The packer pushes each carton against a stop on the table of a strapping machine, then pushes the strap's end into a slot beside the carton. We need that stop.

- It sits on a flat stainless table. Measure from the line where cartons come to rest.
- The strap slot in the table is 20 mm wide, runs through the middle of the stop and ends 34 mm behind that line. It must stay open from above, with room for fingers.
- Two M5 threads in the table lie 24 mm behind the line, 78 mm to each side of the slot's centre.
- An 8 mm hole in the table, 50 mm behind the line and in line with the slot's centre, leaves room for a gate mark under the stop.
- It must catch cartons with crushed lower edges, so it needs at least 20 mm of height.
- A 100 kg carton sliding at a friction of 0.3 pushes with about 300 N, perhaps on one side only.
- Yearly need: 1,000.

The slot splits the stop, so it becomes a U: two upright faces joined by a bow behind the slot. A notch 32 mm wide and 34 mm deep leaves 6 mm beside the slot on each side. The inner top corners of the faces are cut away by 19 mm to make room for fingers.

ABS in a two-plate mould gives faces, ribs and base in one shot, which pays at 1,000 a year. Everything rises from the base with 1.5° of draft, so the tool needs no slides.

The faces are 25 mm high and 4 mm thick, with two 3.5 mm ribs behind each. If one 42 mm rib takes the whole 300 N at the top, the stress at its root is about 6 MPa. The 4.5 mm base is cored 1.5 mm deep from below to bring it nearer the walls' thickness. Solid pads remain round the two 5.5 mm screw holes, and at the gate, which lies over the table's 8 mm hole so that its mark can't lift the stop.

CAD program (CadQuery, mm):

```python
"""Package stop."""

import cadquery as cq

SIDES = (-1, 1)
STOP_W = 210
STOP_T = 4.5
STOP_H = 25
STOP_NOTCH = 32
STOP_SCREWS, STOP_GATE = [(24, -78), (24, 78)], (50, 0)

y, notch = STOP_W / 2, STOP_NOTCH / 2


def outline():
    return (
        cq.Workplane("XY")
        .moveTo(33, y)
        .lineTo(0, y)
        .lineTo(0, notch)
        .lineTo(26, notch)
        .tangentArcPoint((34, notch - 8), relative=False)
        .lineTo(34, 8 - notch)
        .tangentArcPoint((26, -notch), relative=False)
        .lineTo(0, -notch)
        .lineTo(0, -y)
        .lineTo(33, -y)
        .threePointArc((68, 0), (33, y))
        .close()
    )


stop = outline().extrude(STOP_T, taper=1.5)
for s in SIDES:
    face = (
        cq.Workplane("XY")
        .center(2, s * (y + notch) / 2)
        .rect(4, y - notch)
        .extrude(STOP_H, taper=1.5)
        .edges("|X")
        .edges(">Z")
        .edges("<Y" if s > 0 else ">Y")
        .chamfer(19)
    )
    stop = stop.union(face)
    for rib_y, length, height in ((50, 42, 21), (y - 1.75, 30, 18)):
        rib = (
            cq.Workplane("XY")
            .center(length / 2, s * rib_y)
            .rect(length, 3.5)
            .extrude(height, taper=1.5)
        )
        corner = (
            cq.Workplane("XZ", origin=(0, s * rib_y, 0))
            .polyline([(length, STOP_T), (length, height), (length - 8, height)])
            .close()
            .extrude(2, both=True)
        )
        stop = stop.union(rib.cut(corner))

# cored from below
bosses = cq.Workplane("XY").pushPoints([*STOP_SCREWS, STOP_GATE]).circle(5.5).extrude(1.5)
core = outline().offset2D(-4, "intersection").extrude(1.5).cut(bosses)
holes = cq.Workplane("XY").pushPoints(STOP_SCREWS).circle(5.5 / 2).extrude(STOP_H)

result = stop.cut(core).cut(holes)
```
